- Closes the leg side of the right thigh strut on a worn leg frame, from the knee to the strut's upper mouth, and gives the thigh cuff a surface to be fixed to.
- Datum: the strut tube's axis; heights from the knee axis.
- Knee fork: flat face 17.5 mm inwards, round boss of radius 18.5 centred 11 mm behind the axis at height 0. M3 threads at height 48, 12 behind, and height 30, 2 ahead.
- A 12 mm knee pin is pressed in and out from this side.
- Tube and lock: flat face 9 mm inwards, up to height 343.
- Plastic housing: its edge runs 11.5 ahead and 24 behind the axis, 32.5 behind at the lock. It steps from the 17.5 to the 9 mm plane between heights 218 and 253.
- The lock lever's 3 mm pin crosses at height 295, 26 behind.
- Cloth cuff: lies against the leg side from height 124 upwards, and needs more width than the strut has.
- Load: hand tension of the cuff. Wet use. 200 a year.

Two flat planes 8.5 mm apart, joined by a slope: that is a sheet part with two bends. I laser-cut it from 1.2 mm 5052, which bends well at a 3 mm inside radius and stands wet weather. The two bends are equal and opposite, about 14 degrees each, so the ends stay parallel and lie flat on fork and tube. Each bend has 3 mm inside and 4.2 mm outside, about one centre, so the sheet stays 1.2 mm thick there and the flat pattern can be taken from the solid; with the two radii swapped it would be 1.22 mm thick.

The lower end follows the knee boss. A 14 mm hole there lets the 12 mm pin and the press tool through, so the knee can be serviced with the lid in place. Two 3.4 mm holes take M3 screws into the fork; the rest is bonded to the housing.

Between heights 95 and 200 an ear reaches 30 mm ahead of the axis, 18.5 beyond the housing. It gives the cuff its wider bonding surface. At the top the outline follows the lock, with a 3.2 mm hole for the lever's pin.

CAD program (build123d, mm):

```python
"""Right thigh lid."""

from collections import namedtuple
from functools import cache
from math import atan2, cos, radians, sin, tan
from build123d import *

CLEAR = {3: 3.4, 4: 4.5, 5: 5.5, 6: 6.6}
KNEE_AT = (198, -11, 482)
PIN_D = 12
SPAR = 18
LOCK_L = 92
LOCK_BACK = -32.5
LOCK_WAIST = -22.5
LOCK_EDGE = [(-14, 0), (LOCK_BACK, -5, 3), (LOCK_BACK, -53, 15), (LOCK_WAIST, -75, 15), (LOCK_WAIST, -LOCK_L)]  # y, z
LEVER_PIVOT = (-26, -48)
LEVER_PIN_HOLE = 3.2  # in housing and lid
BOSS_R = 18.5
FORK_SHOULDER = 28
TONGUE_SHOULDER = -24
FORK_SCREWS, TONGUE_SCREWS = [(-1, 48), (13, 30)], [(12.5, -76), (12.5, -93)]  # y, z
LID_T = 1.2
LID_R = 3
FRONT = 11.5
REAR = -24
OUTSIDE = 11
Strut = namedtuple("Strut", "way start mouth rows rim ear ribs wing_root wing_y wing_r wing_lean wing_z fin edge windows slots brace")
THIGH = Strut(
    way=1, start=FORK_SHOULDER + 0.3, mouth=343,
    rows=[(20, 7.3, 0.8), (62, OUTSIDE, 3), (85, OUTSIDE, 5.8), (222, OUTSIDE, 5.8), (250, OUTSIDE, 0.8), (350, OUTSIDE, 0.8)],  # z, outer face, fall of its crown
    rim=(-17.5, 218, 253), ear=[(FRONT, 208, 4), (30, 200, 6), (30, 95, 6), (FRONT, 80, 25)], ribs=(90, 125, 160, 195, 230),  # the lid's depth, joggle and ear
    wing_root=2.5, wing_y=29, wing_r=120, wing_lean=3, wing_z=171, fin=(76, 91, 236, 238),
    edge=[(25, 239.5), (56, 232.5, 300), (87.5, 231.5, 8), (88.5, 119, 8), (64.5, 112.5, 200), (37.5, 94, 35), (29, 73)],  # of the shell: degrees round the leg, z
    windows=[[(34.5, 216, 1.5), (37.5, 218.5, 1.5), (54, 185, 4), (54, 164, 4), (40.5, 128.5, 2), (36, 126, 1.5)],
             [(46.5, 219, 1.5), (64.5, 219, 2), (64.5, 201, 2), (55, 197, 2)], [(45.5, 121, 1.5), (63.5, 130, 2), (64.5, 150, 2), (55.5, 149, 2)]],
    slots=((70.5, 82), 152, 200), brace=[(38, 131), (62, 131), (62, 215), (38, 215)])
SHANK = Strut(
    way=-1, start=TONGUE_SHOULDER - 0.3, mouth=-299,
    rows=[(-306, OUTSIDE, 0.8), (-206, OUTSIDE, 0.8), (-180, 11.4, 3.3), (-130, 12, 3.9), (-105, 11.3, 3.2), (-85, 10.2, 2.1), (-66, 8.3, 0.8), (-48, 3, 0.8), (-30, -1.4, 0.8), (-16, -1.8, 0.8)],
    rim=(-14, -162, -192), ear=[(FRONT, -154, 4), (24, -148, 6), (24, -67, 6), (FRONT, -54, 25)], ribs=(-110, -145, -180),
    wing_root=5, wing_y=-3, wing_r=98.5, wing_lean=0, wing_z=-122, fin=(-200, -187, -69.5, -67.5),
    edge=[(13, -66.5), (50.5, -72.5, 300), (88.5, -75, 8), (88.5, -169.5, 8), (56, -174.5, 200), (20, -189, 30), (13, -201.5)],
    windows=[[(27, -87, 1.2), (31.5, -85, 1.2), (45.5, -114, 4), (45.5, -134, 4), (31.5, -156, 1.5), (27, -156, 1.5)],
             [(38.5, -82, 1.5), (60, -86, 2), (60, -102, 2), (47.5, -105, 2)], [(34.5, -166, 1.5), (60, -156, 2), (60, -142, 2), (47.5, -142, 2)]],
    slots=((68, 81), -147, -97), brace=[(29.5, -153), (57, -153), (57, -88), (29.5, -88)])
X, Y, Z = Vector(1, 0, 0), Vector(0, 1, 0), Vector(0, 0, 1)


def sind(a):
    return sin(radians(a))


def cosd(a):
    return cos(radians(a))


def outline(corners, plane=Plane.XY):
    """A face through corners (u, v) or (u, v, radius)."""
    if sum(a[0] * b[1] - a[1] * b[0] for a, b in zip(corners, [*corners[1:], corners[0]])) < 0:
        corners = corners[::-1]
    with BuildSketch(plane) as face:
        Polygon(*[c[:2] for c in corners], align=None)
        for u, v, radius in (c for c in corners if len(c) > 2):
            fillet(face.vertices().sort_by_distance((u, v, 0))[0], radius)
    return face.sketch


def prism(corners, axis, start, end):
    """An outline drawn out along "x" (corners in y, z), "y" (in x, z) or "z"."""
    plane, way = {"x": (Plane.YZ.offset(start), X), "y": (Plane.XZ.offset(-start), Y), "z": (Plane.XY.offset(start), Z)}[axis]
    with BuildPart() as body:
        extrude(outline(corners, plane), amount=end - start, dir=way)
    return body.part


ROD_Y = -KNEE_AT[1]
KNEE_REAR, KNEE_FRONT = REAR + ROD_Y, FRONT + ROD_Y


def boss_side(above):
    """The knee's boss seen from the side, with the corners that continue it upwards, from rear to front."""
    with BuildSketch() as side:
        Circle(BOSS_R)
        add(outline([(KNEE_REAR, 0), *above, (KNEE_FRONT, (KNEE_FRONT * cosd(40) - BOSS_R) / sind(40), 8), (BOSS_R * cosd(40), -BOSS_R * sind(40))]))
        fillet(side.vertices().sort_by_distance((KNEE_REAR, -KNEE_REAR, 0))[0], 6)
    return side.sketch


def lock_z(strut, z):
    """A height on the lock as the strut sees it."""
    return strut.mouth + strut.way * z


def rim_line(strut, lift=0):
    """The lid's inner face in x, z, or a face that lies lift nearer to the leg. Both bends of the sheet have LID_R on their hollow side."""
    depth, low, high = strut.rim
    shift = strut.way * lift * tan(atan2(-SPAR / 2 - depth, abs(high - low)) / 2)
    return [(depth - lift, -strut.way * 60), (depth - lift, low + shift, LID_R + lift), (-SPAR / 2 - lift, high + shift, LID_R + LID_T - lift), (-SPAR / 2 - lift, strut.mouth + strut.way * 60)]


STRUTS = {"thigh": THIGH, "shank": SHANK}


@cache
def lid(name):
    strut = STRUTS[name]
    edge = [(y + ROD_Y, lock_z(strut, z), *r) for y, z, *r in [*LOCK_EDGE[:-1], (LOCK_WAIST, 3 - LOCK_L, 2), (REAR, -LOCK_L, 2)]]
    above = [*edge[::-1], (KNEE_FRONT, strut.mouth, 1), *[(y + ROD_Y, z, r) for y, z, r in strut.ear]]
    with BuildPart() as sheet:
        with BuildSketch(Plane.YZ.shift_origin((0, -ROD_Y, 0))):
            if strut is THIGH:
                add(boss_side(above))
                Circle(PIN_D / 2 + 1, mode=Mode.SUBTRACT)
            else:
                add(outline([(KNEE_REAR, strut.start, 1), *above, (KNEE_FRONT, strut.start, 1)]))
            with Locations(FORK_SCREWS if strut is THIGH else TONGUE_SCREWS):
                Circle(CLEAR[3] / 2, mode=Mode.SUBTRACT)
            with Locations((LEVER_PIVOT[0] + ROD_Y, lock_z(strut, LEVER_PIVOT[1]))):
                Circle(LEVER_PIN_HOLE / 2, mode=Mode.SUBTRACT)
        extrude(amount=-30)
        add(prism(rim_line(strut) + rim_line(strut, LID_T)[::-1], "y", -60, 60), mode=Mode.INTERSECT)
    return sheet.part


result = lid('thigh')
```
